One finger of a robot's parallel gripper, please; the opposite one is the same part turned over.

Datum: the axis of the inner link's pin, with the fingertip ahead.
- Two links, 10 mm thick with round ends of 4.5 mm radius, hold the finger. Their pins are 4 mm across, 22 mm long and 14 mm apart, the outer one straight outward from the inner. The pins turn in the links, which swing through 46° against the finger.
- A rubber pad of 40 x 20 mm is glued on the gripping side, on a plane 4.5 mm inside the datum. Its middle lies 34 mm ahead.

The pad presses with 98 N, and up to 145 N in peaks, which may all come on the tip. Household objects, dry. The arm carries this at full reach, so grams count. 200 a year.

Since the pins turn in the links, they must be fast in the finger. They are pressed into 3.98 mm holes. Toward the gripping side only 2.5 mm of metal is left round the inner pin, which is why I choose 7075-T6. At 200 a year it is milled, from three sides.

The finger is 22 mm deep, as long as its pins and 1 mm wider than the pad on each side. A slot of 10.4 mm takes both links and leaves two cheeks of 5.8 mm. It runs 6 mm ahead of the pins, so the links' round ends turn free.

From the pins the back slopes down to a thin tip 55 mm ahead, which reaches into narrow gaps; the pad ends 1 mm short of it. Where the slope flattens, 20 mm ahead, the finger is at least 10.5 mm thick. With 145 N on the tip that gives 145 x 35 / 404 mm³ = 13 MPa, so the taper costs nothing in strength.

The part in build123d (millimetres):

```python
"""Finger. From the middle of the inner link's pin; the tip points to -X, the gripping side to -Y."""

import math
from types import SimpleNamespace as Sizes
from build123d import *

PALM = Sizes(long=72, half=40, high=16, slot=5.2, pivot=64, inner=19, outer=33, bolts=[(y, z) for y in (-31, 31) for z in (-8, 8)])
LINK = Sizes(x=58, y=10, r=4.5, half=5, tail=12, tail_lean=19, nose=7)
FINGER = Sizes(long=55, high=11, pad=(40, 20, 1.5))
PIN_SEAT = 3.98
ADD = Mode.ADD
CUT = Mode.SUBTRACT
WAYS = {"+X": Vector(1, 0, 0), "-X": Vector(-1, 0, 0), "+Y": Vector(0, 1, 0), "-Y": Vector(0, -1, 0), "+Z": Vector(0, 0, 1), "-Z": Vector(0, 0, -1)}


def spot(axis, point, level):
    """A point of a view along an axis: (x, y) along Z, (x, z) along Y, (y, z) along X."""
    a, b = point[:2]
    return {"Z": Vector(a, b, level), "Y": Vector(a, level, b), "X": Vector(level, a, b)}[axis[-1]]


def tangents(circles):
    """Where a line that runs anticlockwise round circles (x, y, r) leaves each and meets the next; it passes outside one of negative r."""
    runs = []
    for (x0, y0, r0), (x1, y1, r1) in zip(circles, [*circles[1:], circles[0]]):
        a = math.atan2(y1 - y0, x1 - x0) - math.acos((r0 - r1) / math.hypot(x1 - x0, y1 - y0))
        runs.append((Vector(x0 + r0 * math.cos(a), y0 + r0 * math.sin(a)), Vector(x1 + r1 * math.cos(a), y1 + r1 * math.sin(a))))
    return runs


def belt_line(circles):
    runs, edges = tangents(circles), []
    for (a, b), (c, _), (_, _, r) in zip(runs, [*runs[1:], runs[0]], [*circles[1:], circles[0]]):
        edges += [Edge.make_line(a, b), *([Edge.make_tangent_arc(b, b - a, c)] if r else [])]
    return Wire(edges)


def hull(circles, grow=0):
    return Face(belt_line([(x, y, r + grow) for x, y, r in circles]))


def corner_circles(corners):
    """The circles that round the corners (x, y, r) of an anticlockwise polygon."""
    circles = []
    for before, corner, after in zip([corners[-1], *corners], corners, [*corners[1:], corners[0]]):
        p, r = Vector(*corner[:2]), corner[2] if len(corner) > 2 else 0
        a, b = (Vector(*before[:2]) - p).normalized(), (Vector(*after[:2]) - p).normalized()
        centre = p + (a + b).normalized() * r / math.sin(math.radians(a.get_angle(b)) / 2)
        circles.append((centre.X, centre.Y, math.copysign(r, b.cross(a).Z)))
    return circles


def outline(corners, grow=0):
    return hull(corner_circles(corners), grow)


def oblong(a0, a1, b0, b1, r=0):
    return outline([(a0, b0, r), (a1, b0, r), (a1, b1, r), (a0, b1, r)])


def laid(sketch, axis, level):
    return {"Z": Plane.XY.offset(level), "Y": Plane.XZ.offset(-level), "X": Plane.YZ.offset(level)}[axis] * sketch


def slab(sketch, start, end, axis="Z", mode=ADD):
    """Extrudes a sketch along an axis, from one level to another."""
    extrude(laid(sketch, axis, start), amount=end - start, dir=WAYS["+" + axis], mode=mode)


def block(x0, x1, y0, y1, z0, z1, r=0, mode=ADD):
    slab(oblong(x0, x1, y0, y1, r), z0, z1, mode=mode)


def rounds(d, start, end, at=((0, 0),), axis="Z", mode=ADD):
    add([Solid.make_cylinder(d / 2, abs(end - start), Plane(spot(axis, p, min(start, end)), z_dir=WAYS["+" + axis])) for p in at], mode=mode)


apart = PALM.outer - PALM.inner
with BuildPart() as finger:
    slab(outline([(5, -LINK.r, 3), (5, apart + 5, 4), (-9, apart + 5, 5), (-20, 6, 12), (-FINGER.long, 2.5, 3), (-FINGER.long, -LINK.r, 1)]), -FINGER.high,
         FINGER.high)
    block(-6, 10, -10, 30, -PALM.slot, PALM.slot, mode=CUT)
    rounds(PIN_SEAT, -FINGER.high, FINGER.high, [(0, 0), (0, apart)], mode=CUT)

result = finger.part
```
